A low driverless cart carries 500 kg on a flat deck. Two beams lie across its frame and hold the deck up. Positions are from the cart's centreline and the deck's underside.

- Rests on two upright walls, 4 mm thick, with outer faces at 88 mm either side. Their top edges lie 38 mm down and may be cut to suit the beam.
- The deck needs a flat seat at height 0.
- On the front beam, an 8 mm eye plate hangs at 190 to 198 mm each side and pushes up with 3.1 kN. Its top may also be cut to suit.
- Other plates butt against upright faces 40 mm before and behind the beam's middle.
- Up to 3.5 kN from the deck, spread along the beam.
- Nothing beyond 205 mm either side.
- Dry indoor use; 400 a year, both positions alike.

The eye plate governs. It pushes up 106 mm outside the wall, so the moment there is 3.1 kN x 106 mm = 329 N m.

I bend a U from 4 mm S235, 80 mm wide and 38 high, and lay it with the web up. The web is the deck's seat, and the two flanges are the upright faces that the other plates need. The open side leaves 72 mm inside, so walls and eye plate can reach up into the beam and be welded there. A closed tube would allow only a butt joint under it.

The section has 2,890 mm³ at the flange edges, which gives 114 MPa against 235, before counting the deck's push the other way. The length of 408 mm leaves 6 mm beyond each eye plate for its weld. Laser cutting and two bends make it with standard tools, and it has no holes, so the same piece serves front and rear.

The model, in build123d:

```python
"""Cross beam, drawn upside down and along y: z = 0 is the deck's seat, and the flanges rise from it. On the cart it lies across, with its web up under the deck"""

import math
from build123d import *

SEAT_Z = 162  # top of the plates that lie on the walls; this and DECK_Z are heights above the floor
DECK_Z = 218
DECK_EDGE = 24
DECK_LOW = DECK_Z - DECK_EDGE
FRAME_T, FRAME_R, PLATE_T = 4, 4, 6
WALL_Z = SEAT_Z - PLATE_T
BEAM_X, BEAM_W = 204, 80


def outline(*corners):
    """A face through corners (x, y) or (x, y, radius)."""
    spots, arcs = [Vector(c[0], c[1]) for c in corners], []
    for i, (c, p) in enumerate(zip(corners, spots)):
        if len(c) < 3 or not c[2]:
            arcs.append((p, None, p))
            continue
        back, on = (spots[i - 1] - p).normalized(), (spots[(i + 1) % len(spots)] - p).normalized()
        half = math.acos(back.dot(on)) / 2
        leg = c[2] / math.tan(half)
        arcs.append((p + back * leg, p + (back + on).normalized() * (c[2] / math.sin(half) - c[2]), p + on * leg))
    edges = []
    for (a, middle, b), after in zip(arcs, arcs[1:] + arcs[:1]):
        if middle is not None:
            edges.append(Edge.make_three_point_arc(a, middle, b))
        if (after[0] - b).length > 1e-6:
            edges.append(Edge.make_line(b, after[0]))
    face = Face(Wire(edges))
    return face if face.normal_at().Z > 0 else -face


def mirrored(*half):
    """Corners on one side of x = 0, followed by their mirror images."""
    return [*half, *[(-c[0], *c[1:]) for c in reversed(half)]]


def bent_section(path, thickness, radius):
    """The section of a sheet whose middle follows the path, with that inside radius at each bend."""
    spots = [Vector(*p) for p in path]
    ways = [(b - a).normalized() for a, b in zip(spots, spots[1:])]
    left, right = [], []
    for p, before, after in zip(spots, ways[:1] + ways, ways + ways[-1:]):
        mitre = Vector(-before.Y - after.Y, before.X + after.X) * (thickness / 2 / (1 + before.dot(after)))
        turn = before.cross(after).Z
        radii = (0, 0) if abs(turn) < 1e-9 else (radius, radius + thickness) if turn > 0 else (radius + thickness, radius)
        left.append(((p + mitre).X, (p + mitre).Y, radii[0]))
        right.append(((p - mitre).X, (p - mitre).Y, radii[1]))
    return outline(*right, *reversed(left))


def channel_path(width, height, thickness):
    """The middle of a U that stands on z = 0, by its outside sizes."""
    return mirrored((-(width - thickness) / 2, height), (-(width - thickness) / 2, thickness / 2))


def cross_beam_path():
    return channel_path(BEAM_W, DECK_LOW - WALL_Z, FRAME_T)


with BuildPart() as beam:
    extrude(Plane.XZ * bent_section(cross_beam_path(), FRAME_T, FRAME_R), BEAM_X, both=True)

result = beam.part
```
